- Datum: middle pole's axis and breaker's underside; x right, y back, z up, in mm.
- Job: closes the right end of a circuit breaker's base and holds up its top rail.
- Front wall's end lies against x = 244. Rear wall, 3 thick at y 74–77, crosses to x = 280, slotted from below to z = 45.5. Deck's underside: z = 91. Top rail: y 180–183, from z = 424.
- Floor, top at z = 2: M6 at x 267, y −62 and 160; M10 mounting bolt at x 264, y 98.
- Back panel at y = 183: M6 at x 270, z 286 and 403; M4 at x 260, z 23, 204 and 385.
- Shaft bush, 20 across, at y 55, z 33; its bearing plate, with 6.6 mm holes, is aligned, then fixed by M6 at (38, 21) and (62, 55), into clinch nuts that need 8.7 mm holes in this plate.
- Jig hole, 8 across, at y −57, z 39; sight hole, 34 across, at y −28.5, z 33.
- Actuator, 88 across, at x = 210; its bridge, 48 wide, reaches x = 270 below the deck.
- Loads: 220 N weight, 700 N lift at the M10 bolt.
- 1,200 yearly.

Base side and rear post are one piece of 3 mm mild steel, laser-cut and bent, so there is no joint at the foot of the post. It is zinc plated only after the frame is welded. A 6 mm radius eases that corner.

The foot and the rear flange both turn outward and reach x = 280 mm. Their bolts can then be reached from outside the base. A relief is cut where the two bends would meet.

The actuator's side reaches x = 254 mm, 10 mm past the plate's inner face. A notch 57 mm wide, open at the top, clears it by about 0.5 mm at each edge and also lets the bridge through. A 34 mm round hole widens its front edge.

The rear wall is slotted from below, so this plate is slotted from above, 3.2 mm wide, and the two interlock before welding. The shaft's hole is 21 mm for a 20 mm bush. That leaves 0.5 mm all round. The bearing plate's 6.6 mm holes let it shift only 0.3 mm on its M6 screws, so the bush has 0.3 mm each way to find its line before the plate is tightened.

The part in CadQuery (millimetres):

```python
"""Right side plate. Side of the base and post of the frame in one, with a foot and a rear flange bent outward; x = 0 is its inner face."""

import math

import cadquery as cq

GAP, WIPE = 8, 3.5  # the breaker's contact gap and overtravel; together they are the actuator's stroke
STROKE = GAP + WIPE
CLEAR = {3: 3.4, 4: 4.5, 5: 5.5, 6: 6.6, 8: 9, 10: 11, 12: 13}  # clearance holes
CLINCH = {4: (5.4, 7.9, 2), 6: (8.7, 11, 4)}  # shank, body, height
SHEET = 3
DECK_T = 4
FLOOR_T = 2
EDGE_BREAK = 0.2  # brushed off the cut edges of the frame's outer sheets
DECK_Z = 95
UNDER_DECK = DECK_Z - DECK_T
WALL_Y, SIDE_X, FRAME_X = 77, 247, 280  # outer faces of the walls and side plates; edge of the flanges
WALL_IN, SIDE_IN = WALL_Y - SHEET, SIDE_X - SHEET
POST_FRONT, POST_Y, POST_TOP = 142, 180, 424
PANEL_Y = POST_Y + SHEET
SIGHT_HOLE, SIGHT_D, JIG_HOLE, JIG_D = (-28.5, 33), 34, (-57, 39), 8
FLANGE_STUDS = [(s * 267, y) for s in (-1, 1) for y in (-62, 160)]
FOOT_MOUNT = (264, 98)
PANEL_BOLTS = [(s * 270, z) for s in (-1, 1) for z in (286, 403)]
PANEL_SCREWS = [(s * 260, z) for s in (-1, 1) for z in (23, 204, 385)]
BRIDGE_T = 5
SLOT_PLAY = 0.1  # each side of a plate in its slot
YOKE_H = 30
ARMATURE_H = 26
YOKE_TOP = UNDER_DECK - BRIDGE_T
YOKE_Z = YOKE_TOP - YOKE_H
ARMATURE_Z = YOKE_Z - STROKE - ARMATURE_H
SHAFT_Y = 55
SHAFT_Z = 33
BUSH_D = 20
BUSH_WAY = BUSH_D + 1  # the outer bushes float into line before their plates are screwed tight
PLATE_SCREWS = [(38, 21), (62, 55)]

flange, front, bend = FRAME_X - SIDE_IN, -WALL_Y + 2 * SHEET, 2 * SHEET
back, low = PANEL_Y - bend, FLOOR_T + bend


def folded(workplane, v, way):
    """The section of a flange and its bend, of inner radius SHEET; v is the flange's outer face, way (1 or -1) points to the plate."""
    outer = bend * (1 - math.sqrt(0.5))
    inner = bend - SHEET * math.sqrt(0.5)
    return (
        workplane.moveTo(flange, v)
        .lineTo(bend, v)
        .threePointArc((outer, v + way * outer), (0, v + way * bend))
        .lineTo(SHEET, v + way * bend)
        .threePointArc((inner, v + way * inner), (bend, v + way * SHEET))
        .lineTo(flange, v + way * SHEET)
        .close()
    )


def is_cut_edge(edge):
    """Both edges of the sheet's outline and of its windows, not the edges across the sheet, the bend lines or the round holes."""
    others = (SHEET, back - SHEET - front, POST_TOP - low - SHEET)
    return not edge.IsClosed() and all(abs(edge.Length() - length) > 0.001 for length in others)


brushed = True

plate = (
    cq.Workplane("YZ")
    .polyline([(front, low), (back, low), (back, POST_TOP), (POST_FRONT, POST_TOP), (POST_FRONT, UNDER_DECK), (front, UNDER_DECK)])
    .close()
    .extrude(SHEET)
    .edges(cq.selectors.NearestToPointSelector((SHEET / 2, POST_FRONT, POST_TOP)))
    .fillet(3)
    .edges(cq.selectors.NearestToPointSelector((SHEET / 2, POST_FRONT, UNDER_DECK)))
    .fillet(6)
)
foot = folded(cq.Workplane("XZ", origin=(0, front, 0)), FLOOR_T, 1).extrude(front - back)
rear = folded(cq.Workplane("XY", origin=(0, 0, low)), PANEL_Y, -1).extrude(POST_TOP - low)
plate = plate.union(foot).union(rear)

rear_wall_slot = cq.Workplane("XY", origin=(0, WALL_IN - SLOT_PLAY, UNDER_DECK / 2)).box(
    SHEET, SHEET + 2 * SLOT_PLAY, DECK_Z - UNDER_DECK / 2, centered=False
)
plate = plate.cut(rear_wall_slot)

# corner relief
relief = cq.Workplane("XY", origin=(0, back - SHEET, 0)).box(
    bend + SHEET / 2, PANEL_Y - back + SHEET, low + SHEET, centered=False
)
plate = plate.cut(relief)

# room for the actuator's rim
window = (
    cq.Workplane("XY", origin=(0, SIGHT_HOLE[0], ARMATURE_Z - 6))
    .box(SHEET, -2 * SIGHT_HOLE[0], DECK_Z - ARMATURE_Z + 6, centered=False)
    .edges("|X")
    .fillet(3)
)
plate = plate.cut(window)

for places, d in (([SIGHT_HOLE], SIGHT_D), ([JIG_HOLE], JIG_D), ([(SHAFT_Y, SHAFT_Z)], BUSH_WAY), (PLATE_SCREWS, CLINCH[6][0])):
    plate = plate.cut(cq.Workplane("YZ").pushPoints(places).circle(d / 2).extrude(SHEET))

for plane, origin, places, d in (
    ("XY", (0, 0, FLOOR_T), FLANGE_STUDS, CLEAR[6]),
    ("XY", (0, 0, FLOOR_T), [FOOT_MOUNT], CLEAR[10]),
    ("XZ", (0, PANEL_Y, 0), PANEL_BOLTS, CLEAR[6]),
    ("XZ", (0, PANEL_Y, 0), PANEL_SCREWS, CLEAR[4]),
):
    points = [(x - SIDE_IN, v) for x, v in places if x > 0]
    plate = plate.cut(cq.Workplane(plane, origin=origin).pushPoints(points).circle(d / 2).extrude(SHEET))

if brushed:
    plate = plate.edges().filter(is_cut_edge).chamfer(EDGE_BREAK)

result = plate
```
